4,000 wheels a year are needed for a farm machine that two people push over concrete. It lives in sheds, among meal dust and drips of oil, and nobody will grease its wheels.

The wheel turns on a fixed Ø16 steel axle whose axis is 55 mm above the floor. Take the frame's side wall as datum. A Ø3.2 split pin crosses the axle 47 mm outside it, and the wheel must fill the space between wall and pin with little end play. The floor's load should act 27 mm out, because the axle is sized for that.

Standing, each wheel carries 540 N for months. While the engine runs, shaking may raise this to 1.9 kN, an estimate that is still to be tested.

No grease and 4,000 a year point to a moulded wheel that is its own bearing. PP runs dry on the steel axle and does not mind oil or damp.

The hub is 44.5 mm long and almost fills the space from wall to pin, with about 0.5 mm free at each end. The bore is Ø16.3 at its narrowest, in the middle, and its draft opens it to Ø16.8 at the wall and Ø16.7 at the pin. A new wheel therefore rests on a short length in the middle, not on the whole hub. Once that has bedded in by 0.08 mm, about 16 mm of the length carries: standing load then averages 540 / (16 × 16) = 2.1 N/mm² in the bore, and 7.4 with shaking. Before that it is higher.

The tread is Ø110 × 30 mm. A solid web 20 mm thick would cool slowly and sink, so it is folded: five pockets from each face, in turn, leave walls of about 2 to 4 mm throughout. The folds also brace the tread sideways.

The mould parts round the middle of the tread. Tread, bore and pockets all have draft, so two halves release the wheel without slides. Creep and shaking are to be tested.

The model, in CadQuery:

```python
"""Wheel. The web is folded: five pockets from each face, in turn.

The origin is on the axle's axis in the middle of the tread, 27 mm outside the frame's side wall; +Z points away from the frame.
"""

from math import asin, cos, degrees, radians, sin, tan
import cadquery as cq

WHEEL_D = 110
WHEEL_W = 30
WHEEL_OUT = 27
WHEEL_FOLDS, WHEEL_WEB, WHEEL_WALL, WHEEL_SPOKE, WHEEL_TURN = 5, 20, 2.5, 2.5, 22
AXLE_D = 16


def outline(*corners):
    """A closed wire on XZ through corners (u, v) or (u, v, radius)."""
    wire = cq.Wire.makePolygon([cq.Vector(c[0], 0, c[1]) for c in corners], close=True)
    for u, v, *radius in corners:
        if radius:
            corner = min(wire.Vertices(), key=lambda p: (p.Center() - cq.Vector(u, 0, v)).Length)
            wire = wire.fillet2D(radius[0], [corner])
    return wire


def polar(r, angle):
    return (r * cos(radians(angle)), r * sin(radians(angle)))


r, half, web, hub, bore = WHEEL_D / 2, WHEEL_W / 2, WHEEL_WEB / 2, WHEEL_OUT - 0.5, AXLE_D / 2 + 0.15
spread = 90 / WHEEL_FOLDS
apex = WHEEL_SPOKE / 2 / sin(radians(spread)) - 1


def side(radius):
    """The angle at which a pocket's straight side meets a circle about the axle."""
    return spread - degrees(asin(apex * sin(radians(spread)) / radius))


inner, outer = 11.3, r - 3.8
sector = (
    cq.Workplane("XY", origin=(0, 0, web + 2))
    .moveTo(*polar(inner, -side(inner)))
    .lineTo(*polar(outer, -side(outer)))
    .threePointArc((outer, 0), polar(outer, side(outer)))
    .lineTo(*polar(inner, side(inner)))
    .threePointArc((inner, 0), polar(inner, -side(inner)))
    .close()
    .val()
)
sector = sector.fillet2D(1.3, sector.Vertices())
depth = WHEEL_WEB + 2 - WHEEL_WALL
floor = sector.offset2D(-depth * tan(radians(1)), "intersection")[0].translate(cq.Vector(0, 0, -depth))
pocket = cq.Workplane(obj=cq.Solid.makeLoft([sector, floor], True)).faces("<Z").edges().fillet(0.8)

profile = outline(
    (bore, 0), (bore + 0.25, -hub), (10.8, -hub), (11.1, -web, 0.6), (r - 3.6, -web, 1), (r - 3.4, -half), (r - 0.3, -half, 2), (r, 0),
    (r - 0.3, half, 2), (r - 3.4, half), (r - 3.6, web, 1), (11.1, web, 0.6), (10.9, half + 3, 1), (bore + 0.2, half + 3),
)
part = cq.Workplane("XZ").add(profile).toPending().revolve(360, (0, 0, 0), (0, 1, 0))

opposite = pocket.rotate((0, 0, 0), (1, 0, 0), 180).rotate((0, 0, 0), (0, 0, 1), 2 * spread)
for i in range(WHEEL_FOLDS):
    angle = WHEEL_TURN + i * 360 / WHEEL_FOLDS
    for tool in (pocket, opposite):
        part = part.cut(tool.rotate((0, 0, 0), (0, 0, 1), angle))

result = part
```
